Powered forceps need a frame that joins two motors to a robot's linkage. Datum: tool axis and lower pivot.

- Pivots at heights 0 and 42; links on both sides, inner faces 29 apart, with 1 mm shims. The 3 mm pins reach 4.8 in and are locked from the front.
- Spin motor: 20 square, 30 long, face down at height 3.5; M2 on a 16 square, pilot 15 × 1.5. Its 4 mm shaft stands out 12.5 below and 5 above. It must come out without unpinning the frame.
- An 11 mm coupling turns on the shaft, up to height −1.
- A 7 mm sleeve slides on the axis, down to height 44.
- Grip motor's bracket: leg 18 wide, 4 thick, on a face 12 behind the axis and a ledge at 37; two M2.5 at height 42, ±4.
- Forces: 10 N along the tool; 25 N pushing the two motors apart.
- Two a year.

The upper pins reach in to 8.7 mm from the axis, over the 20 mm motor, so it cannot drop in from above. I leave the front open: the motor slides in sideways, its shaft through a 5 mm slot in the deck, then drops 1.5 mm into its pilot hole. M2 screws hold it from below.

The frame is milled from 7075, 27 mm wide, with its pivots reamed from the side. The deck is 8 mm thick, and its 15 mm hole also clears the coupling. The bed is 21 mm wide for the 20 mm motor. A 12 mm gap between the upper lugs passes the motor's upper shaft and the sleeve. Holes through the deck's front lead a key to the lower pins' set screws.

The back wall is 5.5 mm. Just above the deck it stands alone, as the cutter runs out there. The motors' 25 N, acting 13 mm in front of its middle, gives about 2.6 MPa.

The part in CadQuery (millimetres):

```python
"""Head frame."""

import cadquery as cq

CLEAR = {2: 2.4, 2.5: 2.9, 3: 3.4, 4: 4.5, 5: 5.5, 6: 6.6}
STEP20_PITCH, STEP20_PILOT = 16, 15
RISE = 42
EYE_D_IN = 9
FORK_R = 3.2
CHEEK, GAP = 3, 1
NARROW = 9.5
WIDE = NARROW + GAP + CHEEK
PIN_D = 3
PIN_GRIP = 4.8
PIN_SCREW = 2
PIN_LEAD = 0.2
FRAME_X, FRAME_IN, FRAME_CHEEK, FRAME_DECK, FRAME_LUG, FRAME_REBATE = (-16, 11), 10.5, -2, 3.5, 6, (-12, 37)
FRAME_Z = -EYE_D_IN / 2, RISE + EYE_D_IN / 2
DECK_T = FRAME_DECK - FRAME_Z[0]
SCREW_Y = WIDE - PIN_GRIP / 2


def block(x0, x1, width, z0, z1):
    """A box between these limits, centred on y."""
    return cq.Workplane("XY", origin=(x0, 0, z0)).box(x1 - x0, width, z1 - z0, centered=(False, True, False))


frame = (
    cq.Workplane("XZ", origin=(0, WIDE, 0))
    .moveTo(FRAME_X[0], FRAME_Z[0] + 4)
    .lineTo(FRAME_X[0] + 4, FRAME_Z[0])
    .lineTo(FRAME_X[1], FRAME_Z[0])
    .lineTo(FRAME_X[1], FRAME_DECK)
    .lineTo(FRAME_CHEEK, FRAME_DECK)
    .lineTo(FRAME_CHEEK, RISE - EYE_D_IN / 2)
    .lineTo(0, RISE - EYE_D_IN / 2)
    .threePointArc((EYE_D_IN / 2, RISE), (0, FRAME_Z[1]))
    .lineTo(FRAME_REBATE[0], FRAME_Z[1])
    .lineTo(*FRAME_REBATE)
    .lineTo(FRAME_X[0], FRAME_REBATE[1])
    .close()
    .extrude(2 * WIDE)
)

# the spin motor's bed
bed = block(-FRAME_IN, FRAME_X[1], 2 * FRAME_IN, FRAME_DECK, RISE - EYE_D_IN / 2).edges("|X").fillet(FORK_R)
frame = (
    frame.cut(bed)
    .cut(block(-FRAME_IN, FRAME_X[1], 2 * WIDE, FRAME_DECK, FRAME_DECK + 2 * FORK_R))  # the cutter runs out here
    .cut(block(-FRAME_LUG, FRAME_X[1], 2 * FRAME_LUG, FRAME_DECK, FRAME_Z[1]))
)

# the spin motor's pilot and screws
deck = cq.Workplane("XY", origin=(0, 0, FRAME_DECK))
frame = (
    frame.copyWorkplane(deck)
    .pushPoints([(0, 0)])
    .hole(STEP20_PILOT, DECK_T)
    .cut(block(0, FRAME_X[1], 5, FRAME_Z[0], FRAME_DECK))  # its shaft goes in sideways
    .copyWorkplane(deck)
    .rarray(STEP20_PITCH, STEP20_PITCH, 2, 2)
    .hole(CLEAR[2], DECK_T)
)

# the leg's screws
frame = (
    frame.copyWorkplane(cq.Workplane("ZY", origin=(FRAME_REBATE[0], 0, 0)))
    .pushPoints([(RISE, -4), (RISE, 4)])
    .hole(2.5, -FRAME_LUG - FRAME_REBATE[0] + 3)
)

# the reamed holes for the pins, with a lead-in at both mouths, and the threads of their set screws
frame = (
    frame.copyWorkplane(cq.Workplane("XZ", origin=(0, -WIDE, 0)))
    .pushPoints([(0, 0), (0, RISE)])
    .cskHole(PIN_D, PIN_D + 2 * PIN_LEAD, 90, WIDE)
    .copyWorkplane(cq.Workplane("ZX", origin=(0, WIDE, 0)))
    .pushPoints([(0, 0), (RISE, 0)])
    .cskHole(PIN_D, PIN_D + 2 * PIN_LEAD, 90, WIDE)
    .copyWorkplane(cq.Workplane("YZ", origin=(EYE_D_IN / 2, 0, 0)))
    .pushPoints([(-SCREW_Y, 0), (SCREW_Y, 0), (-SCREW_Y, RISE), (SCREW_Y, RISE)])
    .hole(PIN_SCREW, EYE_D_IN / 2)
)

# the way to the lower set screws
frame = (
    frame.copyWorkplane(cq.Workplane("YZ", origin=(FRAME_X[1], 0, 0)))
    .pushPoints([(-SCREW_Y, 0), (SCREW_Y, 0)])
    .hole(CLEAR[PIN_SCREW], FRAME_X[1] - EYE_D_IN / 2)
)

result = frame
```
